The crossbar that locks a folding walking frame open is a telescope; this is its inner half. The datum is the upright 8 mm pivot tube at its outer end. The sliding part runs 40 mm ahead of the pivot, to leave room for a folded leg, and enters a tube of 19.6 mm bore. The lock, an 8 mm button pushed upward by a spring inside this bar, sits 247 mm along from the pivot. Folding drives the bar 156 mm further in, and the outer tube's bore is straight for only 176 mm past the lock. Ribbed plugs reach 12 mm into both ends and stand 2.5 mm out of them with a domed head, and the spring reaches 6 mm past the button toward the inner end. A snag loads the bar with 315 N between its pivots. The frame must be light; 50,000 a year.

To slide in a 19.6 mm bore I take 19 mm tube, 1.2 mm thick, in 6061-T6: 0.3 mm of air all round, and light. Because the bar runs 40 mm off the line of its pivots, 315 N bends it with 12.6 Nm. Over 281 mm³ that is 45 MPa.

A single 55° bend of 38 mm radius, two diameters, carries the bar back to its pivot. It stretches the outside of the tube by up to a quarter, which T6 doesn't bear, so the tube is bent over a mandrel in the softer T4 temper and aged to T6 before it is drilled. The inner end stops 19 mm past the lock. There the tube uses 175 of the 176 mm of straight bore when folded, and only the plug's domed head dips into the start of the bend. Inside the end, the plug's 12 mm and the spring's 6 mm fit with 1 mm between them. At the pivot the tube runs on for 18 mm, so the other plug ends just short of the hole.

The lock hole goes through the upper wall only, since the spring bears on the lower one. It is 8.2 mm, to guide the button. Both holes are drilled in one jig after bending, because their distance sets how far the frame opens. Then the tube is anodised.

The part in OpenSCAD (millimetres):

```openscad
// Inner bar. The origin is at the middle of the frame, on the sliding part's axis; z is up, and the pivot lies at x = -237, y = 40.

$fn = 96;
eps = 0.01;

WIDTH = 468;
LEAN = 6;           // legs fore and aft
SPLAY = 1.5;        // legs outward
TOE = 2;            // sides open past parallel
WALL = 1.2;         // all aluminium tube
INNER_D = 19;
INNER_BEND = 38;
PIVOT_AT = 76;      // along the handrail
DROP = 35;          // down the bolt
CRANK = 40;         // the bar lies ahead of its pivots, so that a folded rear leg clears it
CRANK_ANGLE = 55;
TAIL = 18;
LOCK_AT = 10;       // right of the middle
INNER_END = 19;
CLOSE_HOLE = 8.2;   // guides the button, or turns on the pivot tube, which the bolt clamps

EYE_X = WIDTH / 2
    + PIVOT_AT * cos(LEAN) * sin(TOE) * cos(SPLAY)
    + (DROP - PIVOT_AT * sin(LEAN)) * sin(SPLAY);
CRANK_RISE = asin(tan(SPLAY) / tan(CRANK_ANGLE));   // sets the cranks square to the bolts

corner = -(EYE_X - CRANK / tan(CRANK_ANGLE));
setback = INNER_BEND * tan(CRANK_ANGLE / 2);

// A pivot hole of the crossbar: x across the bar, z along the bolt.
module eye() {
    translate([-EYE_X, CRANK, 0])
        rotate([-CRANK_RISE, 0, 0])
            rotate([0, SPLAY, 0])
                children();
}

// A round bar along the cranked path, longer at both ends by extra.
module cranked_bar(d, extra = 0) {
    bend_start = corner + setback;

    translate([bend_start - eps, 0, 0])
        rotate([0, 90, 0])
            cylinder(d = d, h = LOCK_AT + INNER_END - bend_start + eps + extra);

    translate([bend_start, INNER_BEND, 0])
        rotate([0, 0, -90 - CRANK_ANGLE])
            rotate_extrude(angle = CRANK_ANGLE, $fn = 360)
                translate([INNER_BEND, 0])
                    circle(d = d, $fn = 96);

    translate([corner, 0, 0])
        rotate([0, 90, 180 - CRANK_ANGLE])
            translate([0, 0, setback - eps])
                cylinder(d = d, h = CRANK / sin(CRANK_ANGLE) + TAIL - setback + eps + extra);
}

module tube() {
    difference() {
        cranked_bar(INNER_D);
        cranked_bar(INNER_D - 2 * WALL, extra = 1);
    }
}

module pivot_hole() {
    eye() cylinder(d = CLOSE_HOLE, h = 2 * INNER_D, center = true);
}

module lock_hole() {
    translate([LOCK_AT, 0, 0])
        cylinder(d = CLOSE_HOLE, h = INNER_D);
}

difference() {
    tube();
    pivot_hole();
    lock_hole();
}
```
